Grippers are bolted to this rotating end piece of a robot's wrist, whose outer face must follow ISO 9409-1-40-4-M6 and lie 100 mm from the wrist's bend axis. On the same scale it runs in two taper roller bearings (20 × 42 × 15 mm) at 26 to 41 and 58 to 73 mm, through a 30 × 42 × 7 mm lip seal at 78 to 85 mm in a housing that ends at 86 mm, and is driven by a bevel gear with a 14 mm bore, a 5 × 5 × 12 mm key and its back at 26 mm, behind a 0.3 mm shim. The drive can twist it with 36 N m and a crash can bend it with 90 N m, amid dust and oil mist; the yearly need is 200.

Flange and shaft are one piece, so no joint between them can slip. It is turned from 42CrMo4, ground on its seats and blackened.

The standard face sets the front: 50 mm across, four M6 on a 40 mm circle, a 25 mm recess and a 6 mm pin hole. The flange is 13 mm thick, and the threads go right through it. The housing stands only 1 mm behind, so a gripper's screws may reach 13 mm deep at most: longer ones strike the housing and jam the flange.

Behind it the diameters step down in the order of fitting: 30 mm for the seal, 20.025 mm for the bearings and 14.03 mm for the gear, which is shrunk on and keyed. An M5 thread in the rear end takes the screw that holds the gear.

The gear seat is the weakest place. Its keyseat leaves an 11 mm circle, but the M5 thread lies 1.5 mm off that circle's centre, with only 1.5 mm of wall under the key. A concentric tube would have 16 × 36,000 × 11 / (π × (11⁴ − 5⁴)) = 144 MPa in torsion; the offset raises this 1.39 times in the thin wall, to 200 MPa. Quenched and tempered 42CrMo4 of this size yields in shear at about 650 / √3 = 375 MPa, so the seat holds.

CAD program (CadQuery, mm):

```python
"""Tool flange."""

import math
import cadquery as cq

WRIST_TO_FLANGE = 100
EDGE = 0.5  # lead-in chamfers
TIGHT = -0.02  # in a housing or shaft: small bearing seat N7, keyseat P9
MARK = (4, 0.8)
PITCH = {3: 0.5, 4: 0.7, 5: 0.8, 6: 1, 8: 1.25, 10: 1.5, 12: 1.75, 16: 2, 20: 2.5}
KEYS = {12: (4, 4, 2.5), 14: (5, 5, 3), 24: (8, 7, 4), 32: (10, 8, 5)}  # DIN 6885 by shaft: width, height, depth in the shaft


def cone_seat(bore):
    """n5 under a taper roller bearing's cone."""
    return bore + (0.025 if bore <= 25 else 0.04)


def shrunk(bore):
    """A seat on which a warmed wheel carries twice its peak torque, before its key counts."""
    return bore + round(0.0018 * bore, 2)


MITRE_FRONT = 13
MITRE_BACK = 26
MITRE_KEY, MITRE_SHIM = (MITRE_BACK - 6.2, 12), 0.3  # middle and length of the key; the shim that sets a bevel pair's play
NOSE_END = 86
FLANGE_BEARING = 73
FLANGE_TRACK = 30
FLANGE, FLANGE_PCD, FLANGE_RECESS = 50, 40, 25  # ISO 9409-1-40-4-M6


def spun(points):
    """Points (radius, z) revolved about z."""
    return cq.Workplane("XZ").polyline(points).close().revolve(360, (0, 0, 0), (0, 1, 0))


def drill_end(d, depth):
    return [(d / 2, -depth), (0, -depth - d / 2 / math.tan(math.radians(70)))]


def marked():
    """An axis is at its zero when the two marks across its joint line up. The turn counters are set there"""
    d, depth = MARK
    return spun([(0, 2), (d / 2, 2), (d / 2, -depth), (0, -depth - 0.3 * d)])


def reamed(d, depth):
    return spun([(0, 0), (d / 2, 0), (d / 2, -depth), (d / 2 - 0.1, -depth), *drill_end(d - 0.2, depth + 1)])


def tap_drill(size, pitch):
    return round(size - pitch + 0.01, 1)


def tapped(size, depth):
    pitch = PITCH[size]
    core = tap_drill(size, pitch)
    return spun([(0, 0), (size / 2, 0), (size / 2, -depth), (core / 2, -depth), *drill_end(core, depth + 2 * pitch)])


def make_key(d, middle, length, fit=0):
    width, height, depth = KEYS[d]
    return (
        cq.Workplane("YZ", origin=(d / 2 - depth, 0, middle))
        .slot2D(length + fit, width + fit, 90)
        .extrude(height)
    )


start = MITRE_FRONT + MITRE_SHIM
shoulder = MITRE_BACK + MITRE_SHIM
end = WRIST_TO_FLANGE
mitre_r = shrunk(14) / 2
bearing_r = cone_seat(20) / 2
track_r = FLANGE_TRACK / 2
flange_r = FLANGE / 2
recess_r = FLANGE_RECESS / 2

part = spun([
    (0, start),
    (mitre_r - EDGE, start),
    (mitre_r, start + EDGE),
    (mitre_r, shoulder),
    (bearing_r - EDGE, shoulder),
    (bearing_r, shoulder + EDGE),
    (bearing_r, FLANGE_BEARING),
    (track_r - EDGE, FLANGE_BEARING),
    (track_r, FLANGE_BEARING + EDGE),
    (track_r, NOSE_END + 1),
    (flange_r - EDGE, NOSE_END + 1),
    (flange_r, NOSE_END + 1 + EDGE),
    (flange_r, end - EDGE),
    (flange_r - EDGE, end),
    (recess_r + EDGE, end),
    (recess_r, end - EDGE),
    (recess_r, end - 6),
    (0, end - 6),
])
part = part.cut(make_key(14, *MITRE_KEY, TIGHT))
part = part.cut(tapped(5, 11).rotate((0, 0, 0), (1, 0, 0), 180).translate((0, 0, start)))

# the M6 threads run right through the flange
threads = (
    cq.Workplane("XY", origin=(0, 0, end))
    .polarArray(FLANGE_PCD / 2, 45, 360, 4)
    .circle(6 / 2)
    .extrude(-15)
)
part = part.cut(threads)
part = part.cut(reamed(6, 8).translate((FLANGE_PCD / 2, 0, end)))
part = part.cut(marked().rotate((0, 0, 0), (0, 1, 0), -90).translate((-FLANGE / 2, 0, end - 7)))

result = part
```
